- Carries the operator's controls on the rear deck of an outdoor robot. 40 a year.
- Datum: panel centre; x across, y along the robot, in mm.
- It covers a deck opening 320 × 70. Six M5 deck threads at x -165, 0, 165 and y ±45.
- Controls, by barrel diameter: 12 at (-140, 0), 22 at (-80, 15), 22 at (-15, 5), 20 at (35, 12), 12 at (80, 8). Barrels are threaded for 16 below the top face and held by 4 thick nuts from below, up to 29 across.
- A guard round the last one takes two M4 screws at (80, 8±22).
- A whip antenna at (143, 15) stands on three M4 screws on a 30 circle, with a 12 cable way. It gets snagged.
- IP65. Nothing on top should catch a sleeve or a strap.

The controls want a thin plate and the antenna a thick one. With 16 mm barrels and 4 mm nuts, nothing over 12 mm can be clamped, while a snagged antenna needs deep threads. So I mill one 350 × 110 × 16 mm plate of 6061-T6 in two set-ups.

From below it is hollowed to 6 mm under the controls, which leaves 10 mm of barrel for the nut. The guard's M4 threads go through the same 6 mm. The antenna's end stays solid, with threads 9 mm deep.

Barrel holes are 0.5 mm over size. The six M5 heads sink 6 mm into the top and so lie below the surface, and a 4 mm bevel round the top edge lets straps slide over. A rim at least 9 mm wide stays full height all round, giving a flat land for sealant on the deck.

CAD program (CadQuery, mm):

```python
"""Switch panel."""

import cadquery as cq

PITCH = {3: 0.5, 4: 0.7, 5: 0.8, 6: 1, 8: 1.25, 10: 1.5, 12: 1.75}  # ISO 261
CLEAR = {3: 3.4, 4: 4.5, 5: 5.5, 6: 6.6, 8: 9, 10: 11}  # ISO 273, medium
SUNK = {3: 6.5, 4: 8, 5: 9.5, 6: 11, 8: 14.5}  # counterbores for ISO 4762
PANEL = (350, 110, 16)
PANEL_HOLES = {"knob": (-140, 0, 12), "main": (-80, 15, 22), "stop": (-15, 5, 22), "socket": (35, 12, 20), "toggle": (80, 8, 12), "antenna": (143, 15, 12)}
GUARD_SCREWS = [(0, -22), (0, 22)]


def rect(width, length, r, height, *points):
    """Rounded blocks standing on the XY plane."""
    return cq.Workplane("XY").pushPoints(points).rect(width, length).extrude(height).edges("|Z").fillet(r)


def top(part):
    return part.faces(">Z").workplane(origin=(0, 0, PANEL[2]))


width, length, height = PANEL
part = rect(width, length, 10, height, (0, 0)).faces(">Z").edges().chamfer(4)

part = part.cut(rect(width - 74, length - 34, 12, height - 6, (-20, 0)))
part = part.cut(rect(110, length - 18, 12, height - 6, (-95, 0), (63, 0)))

for x, y, d in PANEL_HOLES.values():
    part = top(part).pushPoints([(x, y)]).hole(d + 0.5)

# Panel screws
part = top(part).rarray((width - 20) / 2, length - 20, 3, 2).cboreHole(CLEAR[5], SUNK[5], 6)

# Threads at their major diameter; a blind one is drilled two pitches deeper.
x, y, _ = PANEL_HOLES["toggle"]
part = top(part).center(x, y).pushPoints(GUARD_SCREWS).circle(4 / 2).cutBlind(-6)

x, y, _ = PANEL_HOLES["antenna"]
drill = round(4 - PITCH[4] + 0.01, 1)
for d, depth in ((4, 9), (drill, 9 + 2 * PITCH[4])):
    part = top(part).center(x, y).polarArray(30 / 2, 90, 360, 3).circle(d / 2).cutBlind(-depth)

result = part
```
